The upper half of a donut mould bakes batter at up to 200 °C and must release it easily. Datum: centre of the baking face, z toward the back, hinge toward +x; mm.

- Lower half: seven ring cavities, 50 outside and 12 inside, one central and six at radius 54 from 30°. Its two pegs taper from 7 to 3.2 over 3.6, at radius 94, ±155°.
- Hinge: 4.9 pins at x 100, z 7; fork gaps 7.1 wide at y ±32.
- Heater: 500 W tube, 45 g, 6.5 thick, 320° loop of radius 54. Ready within 5 minutes.
- Thermostat: M4 screw at (59, 0), z 20; its 14 wide frame must not turn.
- Earth: M4 at (72.5, −16).
- Lid shell: ST3.5 countersunk screws at radius 93.5, at 60, 120, 240 and 300°; seats at z 23, over a 0.4 sheet with 6.9 holes.
- Room, from the shell's lower edge at z 2 upward: radius 101, x up to 90 except at the hinge. A 15 grommet at y 11, z 11 reaches in to x 88.
- 100,000 a year.

Fast, even heating and many features on one back point to die-cast A380 aluminium, coated with PTFE for release. Walls are near 2.5 mm. At an estimated 345 g, or 390 g with the heater, warming by 180 K takes 0.39 × 0.95 × 180 / 0.5 = 133 s before losses.

The cavities are 9 mm deep. The heater lies in a channel whose lips are staked over it. The loop is set 6 mm forward, with its gap in front, and a web carries heat from its rear to the thermostat's post. Two further posts keep the thermostat's frame from turning.

A moat 3 mm deep at radius 85 mm catches overflow, and the countersunk shell screws lie outside it. A 7 mm rim stiffens the edge and dips at the grommet.

Tapered sockets guide the pegs, with 0.15 mm of play when shut. The 6.5 mm lugs have at least 0.3 mm on each side in the forks, and their 5 mm holes are drilled in line.

The model, in FreeCAD:

```python
"""Upper plate."""

import FreeCAD as App
import Part
from FreeCAD import Vector
from math import atan2, cos, degrees, pi, radians, sin, sqrt, tan

BLOCK_W = 99
HINGE_X = 100
HINGE_Z = 7
SLEEVE_Z = 11
SLEEVE_Y = 11
GROMMET_D = 15
PLATE_R, UPPER_FLAT, PLATE_T, RIM_H = 100, 89, 2.5, 7
UPPER_GATE = (-PLATE_R - 0.3, 36, 1.8)  # x, width and depth
MOAT_R, MOAT_FLAT, MOAT_DEPTH = 85, 79.5, 3
PEG_R, PEG_ANGLE, PEG_D, PEG_TIP, PEG_H, PEG_PLAY = 94, 155, 7, 3.2, 3.6, 0.15  # two tapered pegs line the cavities up
DONUT_D, POST_D, DONUT_DEPTH, DONUT_PITCH = 50, 12, 9, 54
HEATER_X, HEATER_R, HEATER_D, HEATER_Z, HEATER_GAP = -6, 54, 6.5, 15, 20  # the loop's gap is in front, and the loop is set toward it
BOSS_R, BOSS_ANGLES, BOSS_H, SPIGOT_D, SPIGOT_H, SINK_D = 93.5, (60, 120, 240, 300), 23, 6.6, 0.3, 8.4  # outside the moat, far from the heater
SENSOR, SENSOR_H = (59, 0), 20  # the thermostat's post, tied to the heater's channel
EARTH, STUD_H = (72.5, -16), 15  # the post of the earth lug
TAP_DRILL, TAP_DEPTH, DRILL_DEPTH = 3.3, 10, 11.5  # for M4
LUG_Y, LUG_W, KNUCKLE_R, PIN_HOLE = 32, 6.5, 5, 5
SHIELD_T = 0.4
FRAME_W = 14
KEY_X = 36

X, Y, Z = Vector(1, 0, 0), Vector(0, 1, 0), Vector(0, 0, 1)
SEAT = Vector(HEATER_R, 0, HEATER_Z)  # the middle of the heater's tube


def polar(r, angle):
    return r * cos(radians(angle)), r * sin(radians(angle))


BOSSES = [polar(BOSS_R, angle) for angle in BOSS_ANGLES]


def cones(points, r1, r2, height):
    """Upright cones that stand on the baking face."""
    return [Part.makeCone(r1, r2, height, Vector(x, y, 0)) for x, y in points]


def side_face(points, origin=Vector()):
    """A face parallel to the XZ plane, within a closed outline."""
    return Part.Face(Part.makePolygon([origin + Vector(x, 0, z) for x, z in points]))


def disc_face(r, centre):
    """A round face parallel to the XZ plane."""
    return Part.Face(Part.Wire(Part.makeCircle(r, centre, Y)))


def trapezoid(width, height, angle):
    """The closed outline of a trapezoid that stands on the origin."""
    inset = height / tan(radians(angle))
    return [
        (-width / 2, 0),
        (width / 2, 0),
        (width / 2 - inset, height),
        (inset - width / 2, height),
        (-width / 2, 0),
    ]


def plate_body(inset, z, height, taper):
    """Round, with a flat toward the hinge, and drafted all round."""
    r, x = PLATE_R - inset, UPPER_FLAT - inset
    lean = height * tan(radians(taper))
    behind_flat = side_face(
        [
            (-2 * PLATE_R, z),
            (x, z),
            (x - lean, z + height),
            (-2 * PLATE_R, z + height),
            (-2 * PLATE_R, z),
        ],
        Vector(0, -2 * PLATE_R, 0),
    ).extrude(Vector(0, 4 * PLATE_R, 0))
    disc = Part.makeCone(r, r - lean, height, Vector(0, 0, z))
    return disc.common(behind_flat)


def lug():
    """A hinge lug on y = 0, drafted from the baking face."""
    rear, top = HINGE_X + KNUCKLE_R, HINGE_Z + KNUCKLE_R
    side = side_face(
        [
            (rear + 0.4, 0),
            (rear, top),
            (HINGE_X - KNUCKLE_R, top),
            (UPPER_FLAT - 1.7, RIM_H - 0.5),
            (UPPER_FLAT - 2, 0),
            (rear + 0.4, 0),
        ],
        Vector(0, -LUG_W, 0),
    ).extrude(Vector(0, 2 * LUG_W, 0))
    top_edges = [
        edge for edge in side.Edges
        if edge.BoundBox.ZMin > top - 0.1 and edge.BoundBox.XLength < 0.1
    ]
    side = side.makeFillet(KNUCKLE_R - 0.5, top_edges)
    front = Part.makePolygon([Vector(0, y, z) for y, z in trapezoid(LUG_W, top + 1, 88.5)])
    return side.common(Part.Face(front).extrude(Vector(200, 0, 0)))


def on_loop(section, start):
    """Lays a part of the heater's channel on the plate."""
    return [
        face.revolve(Vector(), Z, 360 - 2 * start)
        .rotated(Vector(), Z, 180 + start)
        .translated(Vector(HEATER_X, 0, 0))
        for face in section.Faces
    ]


def channel():
    """Two walls with a half-round seat."""
    walls = side_face(trapezoid(HEATER_D + 4.4, HEATER_Z, 88), Vector(HEATER_R, 0, 0))
    slot = side_face(trapezoid(4, HEATER_Z, 87.5), SEAT).rotated(SEAT, Y, 180)
    section = walls.cut(disc_face(HEATER_D / 2, SEAT)).cut(slot)
    return on_loop(section, HEATER_GAP)


def lips():
    """The two lips of the heater's channel, staked over the tube."""
    r, thick, wrap = HEATER_D / 2, 1.5, 42
    opening = side_face([(0, 0), polar(10, wrap), polar(10, 180 - wrap), (0, 0)], SEAT)
    below = side_face([(-8, -8), (8, -8), (8, 0), (-8, 0), (-8, -8)], SEAT)
    section = disc_face(r + thick, SEAT).cut(disc_face(r, SEAT)).cut(opening).cut(below)
    return on_loop(section, HEATER_GAP + 4)


def ring_back(major, minor, z):
    """The wall behind a ring-shaped hollow, blended into the plate's back."""
    r, blend, foot = minor + PLATE_T, 1, PLATE_T - 0.05
    half = r + 1.2
    dy = foot + blend - z
    dx = sqrt((r + blend) ** 2 - dy**2)
    k = r / (r + blend)
    middle = (2.5 * pi + atan2(dy, dx)) / 2  # halfway along the blend
    mx, mz = dx + blend * cos(middle), foot + blend + blend * sin(middle)

    def point(x, height):
        return Vector(major + x, 0, height)

    base = Part.makePolygon([
        point(-dx, foot),
        point(-half, foot),
        point(-half, PLATE_T - 0.5),
        point(half, PLATE_T - 0.5),
        point(half, foot),
        point(dx, foot),
    ])
    right, left = point(k * dx, z + k * dy), point(-k * dx, z + k * dy)
    arcs = [
        Part.Arc(point(dx, foot), point(mx, mz), right).toShape(),
        Part.Arc(right, point(0, z + r), left).toShape(),
        Part.Arc(left, point(-mx, mz), point(-dx, foot)).toShape(),
    ]
    return Part.Face(Part.Wire(base.Edges + arcs)).revolve(Vector(), Z, 360)


def moat(r):
    """A round section along the moat, which takes the overflow."""
    corner = 30
    x = MOAT_FLAT - corner
    y = sqrt((MOAT_R - corner) ** 2 - x**2)
    turn = degrees(atan2(y, x))
    straight = Part.makeCylinder(r, 2 * y, Vector(MOAT_FLAT, -y, 0), Y)
    bend = disc_face(r, Vector(MOAT_FLAT, y, 0)).revolve(Vector(x, y, 0), Z, turn)
    round_part = (
        disc_face(r, Vector(MOAT_R, 0, 0))
        .revolve(Vector(), Z, 360 - 2 * turn)
        .rotated(Vector(), Z, turn)
    )
    return straight.fuse(bend).fuse(bend.mirror(Vector(), Y)).fuse(round_part)


minor = (DONUT_D - POST_D) / 4
major, ring_z = POST_D / 2 + minor, DONUT_DEPTH - minor
donuts = [(0, 0)] + [polar(DONUT_PITCH, 30 + 60 * k) for k in range(6)]
pegs = [polar(PEG_R, side * PEG_ANGLE) for side in (1, -1)]
gate_x, gate_w, gate_t = UPPER_GATE
web_x = HEATER_X + HEATER_R + HEATER_D / 2 + 0.5
web_l = SENSOR[0] - 3 - web_x
tapped_holes = [(*SENSOR, SENSOR_H), (*EARTH, STUD_H)]

# leaves a stiff rim
dish = plate_body(PLATE_T + 0.2, PLATE_T, RIM_H, -3)
dish = dish.makeFillet(0.8, [edge for edge in dish.Edges if edge.BoundBox.ZMax < PLATE_T + 0.1])
plate = plate_body(0, 0, RIM_H, 1.5).cut(dish)

back = ring_back(major, minor, ring_z)
for x, y in donuts:
    plate = plate.fuse(back.translated(Vector(x, y, 0)))

above = Part.makeBox(2 * PLATE_R, 2 * PLATE_R, 10, Vector(-PLATE_R, -PLATE_R, 1))
plate = plate.fuse(moat(MOAT_DEPTH + PLATE_T).common(above))
plate = plate.fuse(channel()).fuse(lips())

for x, y, high in tapped_holes:
    plate = plate.fuse(cones([(x, y)], 4.8, 4.2, high))

# this web leads the channel's heat to the thermostat's post
web_h = HEATER_Z - 1
lean = web_h * tan(radians(1.5))
web = Part.makeWedge(
    web_x, 0, -3, lean - 3, web_x + lean,
    web_x + web_l, web_h, 3, 3 - lean, web_x + web_l - lean,
)
plate = plate.fuse(web.rotated(Vector(), X, 90))

plate = plate.fuse(cones(BOSSES, 5.8, 4.5, BOSS_H - SHIELD_T))  # the shell clamps the shield on this shoulder
plate = plate.fuse([
    Part.makeCylinder(SPIGOT_D / 2, BOSS_H - SHIELD_T + SPIGOT_H, Vector(x, y, 0)) for x, y in BOSSES
])
plate = plate.cut(cones(BOSSES, 2.5, 2, BOSS_H))
plate = plate.cut(cones(BOSSES, SINK_D / 2, 0, SINK_D / 2))

plate = plate.fuse([lug().translated(Vector(0, y, 0)) for y in (LUG_Y, -LUG_Y)])

# two posts keep the thermostat from turning
plate = plate.fuse(cones([(KEY_X, side * (FRAME_W + 4.4) / 2) for side in (1, -1)], 2.6, 1.95, SENSOR_H + 2))

# the gate is trimmed off this pad
plate = plate.fuse(Part.makeBox(4, gate_w, gate_t, Vector(gate_x, -gate_w / 2, 0)))

# the rim dips clear of the leads' grommet
plate = plate.cut(
    Part.makeCylinder(
        GROMMET_D / 2 + 0.8, 3 * PLATE_T, Vector(UPPER_FLAT - 1.5 * PLATE_T, SLEEVE_Y, SLEEVE_Z), X
    )
)

plate = plate.fuse(cones(pegs, PEG_D / 2 + 2.2, PEG_TIP / 2 + 2, PEG_H + PLATE_T + 0.3))
plate = plate.cut(cones(pegs, PEG_D / 2 + PEG_PLAY, PEG_TIP / 2, PEG_H + 0.3))
plate = plate.removeSplitter()

plate = plate.cut([Part.makeTorus(major, minor, Vector(x, y, ring_z)) for x, y in donuts])
plate = plate.cut(moat(MOAT_DEPTH))

for x, y, high in tapped_holes:
    plate = plate.cut(Part.makeCylinder(2, TAP_DEPTH, Vector(x, y, high - TAP_DEPTH)))
    plate = plate.cut(Part.makeCylinder(TAP_DRILL / 2, DRILL_DEPTH, Vector(x, y, high - DRILL_DEPTH)))

pin = Part.makeCylinder(PIN_HOLE / 2, BLOCK_W, Vector(HINGE_X, -BLOCK_W / 2, HINGE_Z), Y)
result = plate.cut(pin).removeSplitter()
Part.show(result)
```
